- Closes the hull of a throwable robot and carries its antenna, charge socket and radio.
- Datum: the hull's centre line and front edge, y rearward.
- The hull is 118 x 212.5 mm. Its opening is 103 mm wide, from y 15.4 to 205, with 5.5 mm corners and a flat rim 7.5 mm wide at the sides. At the front, from y 12.9, and over the middle 24 mm of the rear the rim is only a 2.5 mm wall. The seal must stay on it. Before the front wall stands a separate front panel, flush with the rim, which takes screws too.
- A camera looks out of a sloping field at the front, 33 mm wide, which reaches back to y 9.5.
- Antenna jack with SMA thread at x 39.5, y 50, under a 21 mm base that takes blows on the antenna.
- Charge socket with a 10 mm neck at x 0, y 87, inside a 41 mm screwed collar.
- Radio, 26 x 52 mm, inside at x 36, y 93. It gives off up to 3 W through a shield 4.7 mm high and a 1 mm soft pad.
- 1 m of water; a leak test after each closing.
- 200 a year.

This is a large, thin cover with a few heavy spots, so I mill it from 6061 plate. The edge is 2.5 mm thick and the field inside only 1.5 mm. Under 1 m of water the field sees about 0.5 x 0.01 x 103² / 1.5² = 24 MPa.

A rib 1.5 mm deep enters the opening and centres the lid. Just outside it runs a groove 1.15 mm deep for a 1.5 mm O-ring, with fourteen countersunk M2.5 screws beyond.

The front edge is notched to y 9.5, out of the camera's view. The antenna gets a 20 mm boss with a well that pilots its base, so a blow goes into the boss and not into the jack. A pocket below keeps the jack from turning.

The radio hangs on bosses that end 7 mm under the top. That leaves 0.8 mm over its shield, which squeezes the pad. A small tapped hole serves the leak test.

The part in CadQuery (millimetres):

```python
"""Lid. The origin is the middle of the front axle, 33 mm behind the hull's front edge: x to the robot's left, y to the rear, z up. The hull's rim lies at z 17.4."""

import math
import cadquery as cq


def polar(radius, count, first=0):
    return [(radius * math.cos(a), radius * math.sin(a)) for a in (math.radians(first + 360 * k / count) for k in range(count))]


SIDES = (1, -1)  # left, right
THREAD = {2: 0.4, 2.5: 0.45, 3: 0.5, 4: 0.7, 5: 0.8, 6: 1.0}  # ISO coarse pitches
CLEAR = {2: 2.4, 2.5: 2.9, 3: 3.4, 4: 4.5}  # ISO 273 clearance holes
SINK = {2: 4.5, 2.5: 5.6, 3: 6.72}  # countersinks for ISO 10642 heads
CORD_ROOM = 1.15
CORD_GROOVE = 1.9
HALF_W = 59
NOSE = -33
TOP = 17.4
CORNER_R = 1
TAIL = 179.5
WALL = 2.5
BAY_X = 51.5
BAY_R = 5.5
PANEL_T = 12.9
BULKHEAD = NOSE + PANEL_T
BAY_FRONT, BAY_REAR = BULKHEAD + WALL, TAIL - HALF_W + BAY_X
LID_T, LID_SKIN, LID_INSET, LID_EDGE, LID_BOSS, BOSS_D, SCREW_LINE = 2.5, 1.5, 0.1, 0.4, 7, 7, 4.2
LID_RING, LID_PILOT = 1.05, (1.2, 1.5)  # the O-ring's line outside the bay; width and height of the rib that enters the bay
LID_TOP = TOP + LID_T
RIM_SCREWS = [*[(s * (BAY_X + SCREW_LINE), -16.5 + 45 * k) for s in SIDES for k in range(5)], *[(s * 21.5, BAY_REAR + SCREW_LINE) for s in SIDES]]
BROW_SCREWS = [(s * 26, NOSE + 4.5) for s in SIDES]  # into the front panel
LID_SCREWS = RIM_SCREWS + BROW_SCREWS
FIELD_W, CAMERA_TILT = 33, 12
CAMERA = (0, -27.5, -1.5)
FIELD_TOP = CAMERA[1] + (TOP - CAMERA[2]) * math.tan(math.radians(CAMERA_TILT))  # the lid is notched back to here
ANTENNA_AT = (39.5, 17)
WELL_D = 11.5
WELL_DEPTH = 4.5
WELL_FLOOR = 1.5
MAST_SCREWS = polar(7.6, 3, 90)
MAST_BOSS = 20
SMA_HOLE = 6.5
SMA_AF = 9.5
JACK_POCKET = (13, SMA_AF + 0.1, 2)  # takes the jack's hexagon across its flats, so that it can't turn
TEST_PORT = (11.5, -12)  # a screw on a sealing washer shuts the hole for the leak test
PORT_AT = (0, 54)
SOCKET_HOLE = 10.2
PORT_SCREWS = polar(16.3, 3, 60)
RADIO_AT = (36, 60)
RADIO_SCREWS = [(a * 7, a * 22.5) for a in SIDES]


def tapped(d, depth):
    """A blind tapped hole, with the core hole that runs on under the thread: the sizes for cboreHole."""
    return d - THREAD[d], d, depth, depth + 1.6 * THREAD[d]


def rounded_block(center, width, length, radius, height):
    return cq.Workplane("XY", origin=center).rect(width, length).extrude(height).edges("|Z").fillet(radius)


def bay_block(z, height, grow=0.0):
    """The bay's outline, extruded from z."""
    center = (0, (BAY_FRONT + BAY_REAR) / 2, z)
    return rounded_block(center, 2 * (BAY_X + grow), BAY_REAR - BAY_FRONT + 2 * grow, BAY_R + grow, height)


LID_BOSSES = {3: [(PORT_AT[0] + x, PORT_AT[1] + y) for x, y in PORT_SCREWS], 2.5: [(RADIO_AT[0] + x, RADIO_AT[1] + y) for x, y in RADIO_SCREWS]}
TAP_DEPTH = {"port": 4.8, "radio": 4.3, "mast": 4.2}

top = cq.Workplane("XY", origin=(0, 0, LID_TOP))
underside = cq.Workplane("YX", origin=(0, 0, LID_TOP - LID_BOSS))  # of the bosses; local x runs along y

# the notch over the camera has round corners
notch = rounded_block((0, FIELD_TOP - PANEL_T / 2, TOP), FIELD_W, PANEL_T, 1.6, LID_T)
lid = (
    rounded_block((0, (NOSE + TAIL) / 2, TOP), 2 * (HALF_W - LID_INSET), TAIL - NOSE, CORNER_R, LID_T)
    .cut(notch)
    .edges(">Z")
    .chamfer(LID_EDGE)
)

pilot = bay_block(TOP, -LID_PILOT[1], grow=-LID_INSET).edges("<Z").chamfer(LID_EDGE)
recess = bay_block(TOP - LID_PILOT[1], LID_PILOT[1] + LID_T - LID_SKIN, grow=-LID_INSET - LID_PILOT[0])
groove = bay_block(TOP, CORD_ROOM, grow=LID_RING + CORD_GROOVE / 2).cut(
    bay_block(TOP, CORD_ROOM, grow=LID_RING - CORD_GROOVE / 2)
)
lid = lid.union(pilot).cut(recess).cut(groove)

# Under the screws of port and radio, and under the antenna
lid = (
    lid.copyWorkplane(top)
    .pushPoints(LID_BOSSES[3] + LID_BOSSES[2.5])
    .circle(BOSS_D / 2)
    .extrude(-LID_BOSS)
    .pushPoints([ANTENNA_AT])
    .circle(MAST_BOSS / 2)
    .extrude(-LID_BOSS)
)

# What joins the test port and the antenna's boss to the pilot rib
pad_h = LID_T + LID_PILOT[1]
port_pad = TEST_PORT[1] - BAY_FRONT - 1
mast_pad = BAY_X - ANTENNA_AT[0] - 1
lid = (
    lid.copyWorkplane(top)
    .pushPoints([TEST_PORT])
    .circle(BOSS_D / 2)
    .extrude(-pad_h)
    .pushPoints([(TEST_PORT[0], TEST_PORT[1] - port_pad / 2)])
    .rect(BOSS_D, port_pad)
    .extrude(-pad_h)
    .pushPoints([(ANTENNA_AT[0] + mast_pad / 2, ANTENNA_AT[1])])
    .rect(mast_pad, MAST_BOSS)
    .extrude(-pad_h)
)

lid = (
    lid.copyWorkplane(top)
    .pushPoints([TEST_PORT])
    .hole(2.5)
    .pushPoints(LID_SCREWS)
    .cskHole(CLEAR[2.5], SINK[2.5], 90)
    .pushPoints(LID_BOSSES[3])
    .cboreHole(*tapped(3, TAP_DEPTH["port"]))
    .pushPoints([PORT_AT])
    .hole(SOCKET_HOLE)
    .pushPoints([ANTENNA_AT])
    .cboreHole(SMA_HOLE, WELL_D, WELL_DEPTH)
    .pushPoints([(ANTENNA_AT[0] + x, ANTENNA_AT[1] + y) for x, y in MAST_SCREWS])
    .cboreHole(*tapped(2, TAP_DEPTH["mast"]))
)

lid = lid.cut(rounded_block((*ANTENNA_AT, LID_TOP - WELL_DEPTH - WELL_FLOOR), *JACK_POCKET, -LID_BOSS))
lid = (
    lid.copyWorkplane(underside)
    .pushPoints([(y, x) for x, y in LID_BOSSES[2.5]])
    .cboreHole(*tapped(2.5, TAP_DEPTH["radio"]))
)

result = lid
```
